We need the lower half of a toy's battery box, 20,000 a year. Datum: the middle of its underside, on the base plate.

- Plate: slots (3 mm mouth, 4 mm channel, 3 mm skin) at x = -30 and 30, y = -7.5. Keep within 90 x 45 mm.
- Battery: 9 V block, 46 x 26.5 x 17.5 mm, 45 g, lying from x = -11 to 35; its studs and snap take another 4.5 mm toward -x. The lid leaves room up to 21.8 mm.
- Lid: 75 x 31.5 mm, seated 15.8 mm up. Six hooks, 6 mm wide, hang at x = -29, 0 and 29 along both long sides, with their backs 14.6 mm from the middle. Their barbs, 1 mm high, catch at 13.4 mm height, and their tips end at 11.6 mm.
- The lid carries a slide switch at (-30.5, -4.5), with its underside at 13 mm, and two sockets at (-33, 10) and (-25.5, 10), ending at 12.2 mm. Both get pushed down by hand. Three solder tabs, 4 mm apart along y, stand on the switch's middle line and reach 2 mm below its underside, to 11 mm, and a fuse hangs beside them at x = -32 to -29 and y = -1.3 to 6.2, down to 1.9 mm.

The underside should also accept standard pins, 2.8 mm high. A coin must open the lid.

The tray matches the lid at 75 x 31.5 x 15.8 mm, with 2 mm walls and a 1.4 mm floor. It is ABS, which stays flat and gives the hooks a firm edge.

Two mushroom pins hold it in the plate. Three grooves cross the underside, 2.9 mm deep, which is more than the floor has. Each therefore runs in a raised tunnel 4.1 mm high, and the battery lies on two of these and on a rib at x = 30. Its top is then at 21.6 mm, just under the lid. A low wall stops the snap.

Each hook drops into a recess where the wall is 1.05 mm thick, and its barb catches in a window. A notch in one end takes the coin.

Pushing the switch or a plug would bend the lid, so two ribs rise to the switch and two to the sockets.

A core forms the inside. Side slides form the windows, the grooves and the pins' undercuts.

The model, in build123d:

```python
"""Battery tray."""

from functools import cache
from build123d import *

GRID = 15
HALF = GRID / 2
GROOVE_D, MOUTH = 4, 3
GROOVE_AXIS, SHALLOW = 2.2, 2.9  # below the face: the groove's middle, and the floor of a shallow groove
PIN_D, PIN_NECK, PIN_H = 4.06, 2.9, 2.8  # the undercut holds the pin and friction its place; the moulds are cut steel-safe and tuned against gauges to 0.02
EDGE, LEAD_IN, DRAFT = 0.4, 0.3, 1
SOCKET_L = 6.5
SOCKET_LIP = 0.5
HOOK_W = 6
BARB_H = 1
HOOK_LEAD = 0.4
COIN_SLOT = (10, 2)  # a lid is prised off here
BOX_L, BOX_W, BOX_H, BOX_WALL, BOX_FLOOR, BOX_TUNNEL, BOX_LIP = 75, 31.5, 15.8, 2, 1.4, 4.1, 1.05
BOX_STEP = 19.2
BOX_SKIN = 1.2
BOX_CATCHES, BOX_CATCH_Z = (-29, 0, 29), 13.4
BOX_SOCKETS = [(-33, 10), (-25.5, 10)]
SLIDER_AT = (-30.5, -4.5)
SLIDER_BODY = (6, 12, 5)
SLIDER_PITCH = 4
CELL_STUD = 2.5
CELL_X = -11
FLIP = Rot(180, 0, 0)


@cache
def lobe(d, neck, depth=None):
    """Section of a groove or pin, below a face at y = 0."""
    with BuildSketch() as s:
        with Locations((0, -GROOVE_AXIS)):
            Circle(d / 2)
        Rectangle(neck, GROOVE_AXIS, align=(Align.CENTER, Align.MAX))
        if depth:
            Rectangle(2 * d, depth, align=(Align.CENTER, Align.MAX), mode=Mode.INTERSECT)
    return s.sketch


@cache
def groove(length, depth=None):
    """The room of a groove along y, below a face at z = 0."""
    with BuildPart() as p:
        extrude(Plane.XZ * lobe(GROOVE_D, MOUTH, depth), amount=length / 2, both=True)
    return p.part


@cache
def pin():
    """The mushroom pin, below a face at z = 0."""
    with BuildPart() as p:
        extrude(Plane.XZ * lobe(PIN_D, PIN_NECK, PIN_H), amount=PIN_D, both=True)
        extrude(Plane.YZ * lobe(PIN_D, PIN_NECK, PIN_H), amount=PIN_D, both=True, mode=Mode.INTERSECT)
    return p.part


@cache
def brick(x, y, z, edge=0):
    """A box between limits; edge rounds its upright edges."""
    with BuildPart() as p:
        with Locations((x[0], y[0], z[0])):
            Box(x[1] - x[0], y[1] - y[0], z[1] - z[0], align=Align.MIN)
        if edge:
            fillet(p.edges().filter_by(Axis.Z), edge)
    return p.part


def span(size, middle=0):
    return middle - size / 2, middle + size / 2


def catch_windows(xs, catch, inner, outer):
    return [Rot(0, 0, turn) * brick(span(HOOK_W + EDGE, x), (inner, outer), (catch - BARB_H, catch + 0.05)) for turn in (0, 180) for x in xs]


BOX_PINS = [(side * 2 * GRID, -HALF, 0) for side in (1, -1)]
BOX_GROOVES = (-GRID, 0, GRID)
SLIDER_UNDER = BOX_STEP - BOX_SKIN - SLIDER_BODY[2]
BOX_SOCKET_Z = BOX_STEP - SOCKET_LIP - SOCKET_L


def box_room():
    """The inside of the tray, with a recess and a lead-in for each hook of the lid."""
    with BuildPart() as p:
        with BuildSketch(Plane.XY.offset(BOX_H)):
            RectangleRounded(BOX_L - 2 * BOX_WALL, BOX_W - 2 * BOX_WALL, 0.6)
        extrude(amount=BOX_FLOOR - BOX_H, taper=0.75 * DRAFT)
        with BuildSketch(Plane.XY.offset(BOX_H)):
            with Locations(*[(x, 0) for x in BOX_CATCHES]):
                Rectangle(HOOK_W + 1, BOX_W - 2 * BOX_LIP)
        extrude(amount=BOX_CATCH_Z - BARB_H - 2 * HOOK_LEAD - EDGE - BOX_H, taper=DRAFT)
        rim = BOX_W / 2 - BOX_LIP + EDGE
        with BuildSketch(*[Plane.YZ.offset(x) for x in BOX_CATCHES]):
            Polygon((-rim, BOX_H), (2 * EDGE - rim, BOX_H - 3 * EDGE), (rim - 2 * EDGE, BOX_H - 3 * EDGE), (rim, BOX_H), align=None)
        extrude(amount=(HOOK_W + EDGE) / 2, both=True)
    return p.part


def box_coin_slot():
    return brick((BOX_L / 2 - BOX_WALL - EDGE, BOX_L / 2), span(COIN_SLOT[0]), (BOX_H - COIN_SLOT[1], BOX_H))


with BuildPart() as p:
    add(brick(span(BOX_L), span(BOX_W), (0, BOX_H), EDGE))
    add([box_room(), box_coin_slot()], mode=Mode.SUBTRACT)
    with BuildSketch(Plane.XY.offset(BOX_FLOOR)):  # two ribs back the switch
        with Locations(*[(BOX_WALL / 2 - BOX_L / 2, y) for y in span(SLIDER_PITCH, SLIDER_AT[1])]):
            Rectangle(4.4, BOX_FLOOR, align=(Align.MIN, Align.CENTER))
    extrude(amount=SLIDER_UNDER - BOX_FLOOR, taper=0.75 * DRAFT)
    with BuildSketch(Plane.XY.offset(BOX_FLOOR)):  # two more back the sockets against their plugs
        with Locations(*[(x + side * 0.8, y - 1) for (x, y), side in zip(BOX_SOCKETS, (-1, 1))]):
            Rectangle(BOX_FLOOR, BOX_W / 2 - BOX_SOCKETS[0][1], align=(Align.CENTER, Align.MIN))
    extrude(amount=BOX_SOCKET_Z - 0.05 - BOX_FLOOR, taper=0.75 * DRAFT)
    add([brick(span(GROOVE_D + 2.2, x), span(BOX_W - 2), (0, BOX_TUNNEL)) for x in BOX_GROOVES])
    add(brick(span(BOX_FLOOR, 2 * GRID), span(BOX_W - 2), (0, BOX_TUNNEL)))  # ribs under and before the battery
    with BuildSketch(Plane.XY.offset(BOX_TUNNEL)):
        with Locations((CELL_X - CELL_STUD - 2 - BOX_FLOOR / 2, 0)):
            Rectangle(BOX_FLOOR, BOX_W - 2)
    extrude(amount=3, taper=DRAFT)
    with Locations(*[Pos(x, 0, 0) * FLIP for x in BOX_GROOVES]):
        add(groove(BOX_W, SHALLOW), mode=Mode.SUBTRACT)
    add(catch_windows(BOX_CATCHES, BOX_CATCH_Z, BOX_W / 2 - BOX_WALL, BOX_W / 2), mode=Mode.SUBTRACT)
    for x, _, _ in BOX_PINS:
        skin = (-BOX_W / 2, LEAD_IN - BOX_W / 2)
        add([brick(span(GROOVE_D, x), skin, (2.4, 3)), brick(span(0.6, x), skin, (0, 2.4))], mode=Mode.SUBTRACT)
    with Locations(*BOX_PINS):
        add(pin())

result = p.part
```
